Design the service cover for a robot arm's large joint. Heights are along the joint axis, from where it crosses the side port's axis.

The cover sits on a Ø87 housing whose rim slopes 12°: 42.5 high at the axis and highest over the port. A foam gasket, 3.2 wide and 1.3 thick when squeezed, lies between. Three M3 standoffs end at 54.3, at radius 36.7, at 60, 180 and 300° from the port. Their button screws are 6 mm long, with Ø7 nylon washers 0.5 thick, and should not stand out. Inside, a solenoid's button reaches 52.9 at radius 22.5.

People work beside the arm and may be touched by it. It must keep out dust and splashes to IP64, and dealers open it for service. Colour: pale blue. We will need 4,000 a year.

A coloured, rounded cover at 4,000 a year suits injection moulding. PC-ABS takes knocks and needs no paint. Thread locker cracks it, so its screws must go in dry.

The wall is 2 mm, and about 1.4 mm beside the screw wells, with 3° of draft on the outside. The top is at 60 mm, which leaves 5 mm over the solenoid's button, and a 7 mm radius rounds the crown toward people. The mouths of the screw wells, the bead's lower outer edge and the long edges of the flat rib would be sharp where a hand can meet them, so the mouths and the bead have a 0.5 mm radius, and the rib, which is only 0.5 mm high, one of 0.3 mm. Only the lip over which water leaves each well is drawn plain: it is blunt, at 118°, and the mould's drawing gives it the same 0.5 mm radius, which takes off less than 0.1 mm.

Round the sloping rim runs a bead 2.8 mm high that stands about 1 mm outside the housing. It stiffens the edge that presses on the gasket.

Three inner bosses land on the standoffs, so the screws clamp 2 mm of plastic against metal and the gasket is squeezed by a fixed amount. Above them, wells 3.7 mm deep sink the screw heads. The wells open to the side, which lets water run out. A flat rib, 0.5 mm high, runs down the long side.

The model, in build123d:

```python
"""Cap 2."""

import math
from collections import namedtuple
from functools import cache
from build123d import *

RATIO = 101  # flexspline held (200 teeth), circular spline out (202)
GEAR_EFFICIENCY = 0.8
CLEARANCE = {2: 2.4, 2.5: 2.9, 3: 3.4, 4: 4.5, 6: 6.6}
WASHER = {2.5: 6, 3: 7}
SEAM_GAP = 1.2
NOSE_STEP = 1.5
NOSE_L = 4
NOSE_SPARE = 0.3
RIM_SLOPE = 12
CAP_WALL, CAP_DRAFT, CAP_BEAD, BEAD_HIGH, BEAD_ROUND, DOME_INSET = 2, 3, 1.1, 2.8, 0.8, 0.4
CAP_RIB_H, CAP_RIB_ANGLE = 0.5, 180  # the flat rib down the cap's long side
EDGE_ROUND, RIB_ROUND = 0.5, 0.3  # where a hand can meet the wells' mouths, the bead's lower edge and the rib
GASKET_FITTED = 1.3
BRIM_T = 2
RACE_STEP = 0.5
WINDING = 3
PILOT = 1.5
SHIELD_LIP = 1
HUB_L = 8
STAR_T = 1.2
SPACER_T = 1.5
CLUTCH_SPRING_L = 1.5
CLUTCH_SPRING_FREE = 2.5
FRICTION_T = 0.8
NUT_FLANGE = 2
NUT_SKIRT = CLUTCH_SPRING_FREE - CLUTCH_SPRING_L + 0.2  # the nut reaches this far over the land, which so holds all discs while the spring is free
BOARD_T, BOARD_ROOM, PLATE_T, ENCODER_GAP, READER = 1.6, 6, 2, 0.5, (3, 3, 1)
RING_T = 1.2
TUBE_STEP = 0.5
TUBE_COLLAR = 1
ROD_D = 2
PIN_L = 6.5
PIN_CLEAR = 0.4
PIN_BOSS_R = 5
WINDOW_R = 8
POST_ANGLES = (60, 180, 300)  # standoffs and cap screws, from the side port
Plug = namedtuple("Plug", "piece sold_as size pitch lying pegs", defaults=[None])
POWER_PLUG = Plug("Power plug", "2-pin keyed angle socket with plug XT30, 15 A, 30 A peak", (10.2, 25, 5.2), 5, True, (5, -10.75, 1.9))
LARGE_MOTOR_PLUG = Plug("Large motor plug", "3-pin keyed angle socket with latching plug, pitch 2.5, 7 A", (8.5, 17.5, 5), 2.5, True, (5, -0.5, 1.7))


class JointSize:
    """One of the three joint modules. Z runs along the joint's axis toward the cap, X along the side port."""

    def __init__(s, *, r, seam, rim, top, crown, post_r, m, socket_wall, coupling_n, screw_at, gear_n, spline_w, race_w, bulkhead,
                 stator_r, stack, journal_r, bearing_r, bearing_w, tube_r, top_standoff, torque, nm_per_amp, **others):
        s.r, s.seam, s.rim, s.top, s.crown, s.post_r, s.m = r, seam, rim, top, crown, post_r, m
        s.socket_wall, s.coupling_n, s.screw_at, s.gear_n = socket_wall, coupling_n, screw_at, gear_n
        s.spline_w, s.race_w, s.bulkhead, s.stator_r, s.stack = spline_w, race_w, bulkhead, stator_r, stack
        s.journal_r, s.bearing_r, s.bearing_w, s.tube_r = journal_r, bearing_r, bearing_w, tube_r
        s.top_standoff, s.torque, s.nm_per_amp = top_standoff, torque, nm_per_amp
        s.z_face = -s.seam + SEAM_GAP  # the housing's end
        s.socket_l = s.screw_at + 4
        s.socket_deep = s.socket_l + NOSE_L + NOSE_SPARE
        s.z_spigot = -s.seam - s.socket_l  # where the output flange stops on its socket's ledge
        s.z_seal = s.z_face + 0.5
        s.z_spline = s.z_face + s.bearing_w
        s.z_race = s.z_spline + s.spline_w
        s.z_brim = s.z_race + RACE_STEP + s.race_w
        s.z_shoulder = s.z_brim + BRIM_T
        s.z_floor = s.z_shoulder + s.bulkhead
        s.z_stator = s.z_floor + WINDING + 1
        s.z_shield = s.z_stator + s.stack + WINDING + 2
        s.z_front = s.z_spline - s.bearing_w  # the two shaft bearings
        s.z_rear = s.z_shield - PILOT + SHIELD_LIP
        s.z_spacer = s.z_rear + s.bearing_w
        s.z_star = s.z_spacer + SPACER_T + CLUTCH_SPRING_L + FRICTION_T
        s.z_nut = s.z_star + STAR_T + FRICTION_T
        s.z_land = s.z_nut + NUT_SKIRT  # the shoulder that the nut is drawn down on
        s.z_pin = s.z_star - PIN_CLEAR  # the brake pin's top, when it is held down
        s.z_hub = s.z_pin - 0.2
        s.z_guide = s.z_pin - PIN_L - PIN_CLEAR  # the floor of its bore
        s.z_ring = s.z_nut + NUT_FLANGE  # motor encoder
        s.z_board = s.z_ring + RING_T + ENCODER_GAP + READER[2]
        s.z_parts = s.z_board + BOARD_T
        s.z_disc = s.z_parts + READER[2] + ENCODER_GAP  # output encoder
        s.z_plate = s.z_parts + BOARD_ROOM
        s.z_boss = s.z_plate + PLATE_T + s.top_standoff
        s.z_window = s.z_floor + WINDOW_R + 6
        s.z_generator = s.z_spline + 0.5
        s.z_collar = s.z_spline + HUB_L
        s.z_key = s.z_spline + HUB_L / 2
        s.z_grommet = s.z_spigot - TUBE_COLLAR
        s.socket_r = s.r - s.socket_wall
        s.nose_r = s.socket_r - NOSE_STEP
        s.sleeve_r = s.stator_r + 3
        s.disc_r = s.r - 3.8  # end shield, board and heat-sink plate
        s.seat_r = s.journal_r + 1  # the shaft under wave generator and rotor
        s.collar_r = s.seat_r + 1.5  # the shaft under its seal
        s.hollow_r = s.tube_r + TUBE_STEP + 0.25  # the shaft's bore
        s.land_r = s.journal_r - 0.05  # the shaft under the clutch
        s.nut_m = 2 * s.tube_r + 4
        s.clutch_r = s.bearing_r - 2
        s.hub_r = s.bearing_r + 2
        s.star_r = s.bearing_r + PIN_BOSS_R  # the teeth reach to the brake pin's axis
        s.solenoid_r = s.star_r + ROD_D / 2 + 0.5
        s.lead_r = s.stator_r - 2.7
        s.wire_r = s.r - 6  # where the wires rise past end shield and board
        s.riser_r = s.disc_r - 0.7  # and where the motor's leads do
        s.encoder_r = s.tube_r + 6
        s.nut_r = s.encoder_r + 1
        s.reader_r = s.tube_r + 4.8
        s.bridge_r = s.encoder_r + 8.2
        s.clip_r = s.tube_r + 3.5
        s.amps = round(s.torque / (RATIO * GEAR_EFFICIENCY * s.nm_per_amp), 1)
        s.gear_angles = [(k + 0.5) * 360 / s.gear_n + POST_ANGLES[0] for k in range(s.gear_n)]
        s.output_angles = [k * 360 / s.coupling_n for k in range(s.coupling_n)]


SIZE_2 = JointSize(name="2", r=43.5, seam=54, port=65.8, rim=42.5, top=60, crown=7, band=10, post_r=36.7,
                   socket_wall=4, coupling_m=3, coupling_l=8, coupling_n=10, screw_at=6, m=3, gear_n=9, gear_l=25, output_l=25,
                   gear="17, high-torque", gear_r=40, gear_circle=37, race_r=31.5, vee=2, spline_r=30, spline_circle=27, spline_w=6.5, flex_r=22, race_w=17,
                   bulkhead=6.5, gland_r=16, stator_r=30, rotor_r=18, stack=22, bearing=6804, journal_r=10, bearing_r=16, bearing_w=7,
                   preload=80, tube_r=7, land_lead=0.4, teeth=4, clutch_newtons=170, top_standoff=10, torque=56, rated=40, speed=180, nm_per_amp=0.125,
                   port_plug=POWER_PLUG, tube_plug=POWER_PLUG, motor_plug=LARGE_MOTOR_PLUG, wire_way=12,
                   grams={"stator": 335, "rotor": 104, "flexspline": 47, "outer race": 235, "inner race": 197, "spline": 62, "generator": 54})
UP = (Align.CENTER, Align.CENTER, Align.MIN)


def tan(angle):
    return math.tan(math.radians(angle))


def polar(r, angle, z=0):
    return Vector(r * math.cos(math.radians(angle)), r * math.sin(math.radians(angle)), z)


def half_section(*corners):
    """The sketch that is revolved about Z. A corner is (r, z), (r, z, chamfer) or (r, z, 0, fillet)."""
    with BuildSketch(Plane.XZ, mode=Mode.PRIVATE) as section:
        with BuildLine():
            Polyline([c[:2] for c in corners], close=True)
        make_face()
        for r, z, *edge in corners:
            corner = section.vertices().sort_by_distance((r, z, 0))[0]
            if len(edge) == 1:
                chamfer(corner, edge[0])
            elif edge:
                fillet(corner, edge[1])
    return section.sketch


def circle_of(r, angles, z=0):
    return [polar(r, a, z) for a in angles]


def rim_plane(s, lift=0):
    return Plane((0, 0, s.rim), z_dir=(-tan(RIM_SLOPE), 0, 1), x_dir=(1, 0, tan(RIM_SLOPE))).offset(lift)


def cap_r(s, z):
    return s.r - (z - s.rim) * tan(CAP_DRAFT) - DOME_INSET


def well_r(s):
    return WASHER[s.m] / 2 + 0.15


@cache
def cap_skin(s):
    """The cap as a solid: crown, bead round the sloping rim, rib, and three screw wells that open to the side."""
    low, floor = s.rim - s.r * tan(RIM_SLOPE) - 2, s.z_boss + CAP_WALL
    with BuildPart(mode=Mode.PRIVATE) as bead:
        with BuildSketch(rim_plane(s, GASKET_FITTED)):
            with Locations((GASKET_FITTED * tan(RIM_SLOPE) + 0.2, 0)):
                Ellipse((s.r + CAP_BEAD) / math.cos(math.radians(RIM_SLOPE)), s.r + CAP_BEAD)
        with BuildSketch(rim_plane(s, GASKET_FITTED + BEAD_HIGH)):
            with Locations(((GASKET_FITTED + BEAD_HIGH) * tan(RIM_SLOPE), 0)):
                Ellipse((s.r + CAP_BEAD - 0.4) / math.cos(math.radians(RIM_SLOPE)), s.r + CAP_BEAD - 0.4)
        loft()
        fillet(bead.faces().sort_by(Axis.Z)[-1].edges(), BEAD_ROUND)
        fillet(bead.faces().filter_by(GeomType.PLANE).sort_by(Axis.Z)[0].edges(), EDGE_ROUND)
    with BuildPart(mode=Mode.PRIVATE) as rib:  # it runs from the bead up to a screw well, and fades into the crown
        with BuildSketch(Plane.XY.offset(low)):
            with PolarLocations(s.r, 1, CAP_RIB_ANGLE):
                Rectangle(2 * s.crown, 2 * well_r(s) + 4)
        extrude(amount=s.top - low, taper=CAP_DRAFT / 2)
        crest = s.top - 2 * CAP_RIB_H
        revolve(half_section((0, low), (cap_r(s, low) + CAP_RIB_H, low), (cap_r(s, crest) + CAP_RIB_H, crest, 0, s.crown), (0, crest)), Axis.Z, mode=Mode.INTERSECT)
        fillet(rib.faces().filter_by(GeomType.CONE)[0].edges().filter_by(GeomType.CIRCLE, reverse=True), RIB_ROUND)  # its long edges
    crown = half_section((0, low), (cap_r(s, low), low), (cap_r(s, s.top), s.top, 0, s.crown), (0, s.top))
    with BuildPart(mode=Mode.PRIVATE) as dome:  # the crown above the wells' floors; the floors' blunt outer lips are rounded by EDGE_ROUND too, and drawn plain
        revolve(crown, Axis.Z)
        split(bisect_by=Plane.XY.offset(floor), keep=Keep.TOP)
        with BuildSketch(Plane.XY.offset(floor)):
            with Locations([Rot(0, 0, a) * Pos(s.post_r + 4, 0) for a in POST_ANGLES]):
                SlotCenterToCenter(8, 2 * well_r(s))
        extrude(amount=6, taper=-2, mode=Mode.SUBTRACT)
        fillet(dome.faces().sort_by(Axis.Z)[-1].edges().filter_by(lambda e: e.length < 4 * well_r(s)), EDGE_ROUND)  # it runs on down both sides of each mouth
    with BuildPart(mode=Mode.PRIVATE) as skin:
        revolve(crown, Axis.Z)
        add(rib.part)
        split(bisect_by=rim_plane(s, GASKET_FITTED + 1), keep=Keep.TOP)
        add(bead.part)
        split(bisect_by=Plane.XY.offset(floor), keep=Keep.BOTTOM)
        add(dome.part)
    return skin.part


@cache
def cap_room(s):
    """The room in the cap, round its three bosses, and their screw holes."""
    low, ceiling, boss = s.rim - s.r * tan(RIM_SLOPE) - 2, s.top - CAP_WALL, 2 * well_r(s) + 2.8
    with BuildPart(mode=Mode.PRIVATE) as room:
        revolve(half_section((0, low), (cap_r(s, low) - CAP_WALL, low), (cap_r(s, ceiling) - CAP_WALL, ceiling, 0, s.crown - CAP_WALL),
                             (0, ceiling)), Axis.Z)
        with BuildSketch(Plane.XY.offset(s.z_boss)):
            with Locations([Rot(0, 0, a) * Pos(s.post_r + 4, 0) for a in POST_ANGLES]):
                SlotCenterToCenter(8, boss)
        extrude(amount=s.top - s.z_boss, taper=-2, mode=Mode.SUBTRACT)
        with Locations(circle_of(s.post_r, POST_ANGLES, s.z_boss)):
            Cone(CLEARANCE[s.m] / 2 + 0.05, CLEARANCE[s.m] / 2, CAP_WALL, align=UP)
    return room.part


s = SIZE_2

with BuildPart() as cap:
    add(cap_skin(s))
    add(cap_room(s), mode=Mode.SUBTRACT)

result = cap.part
```
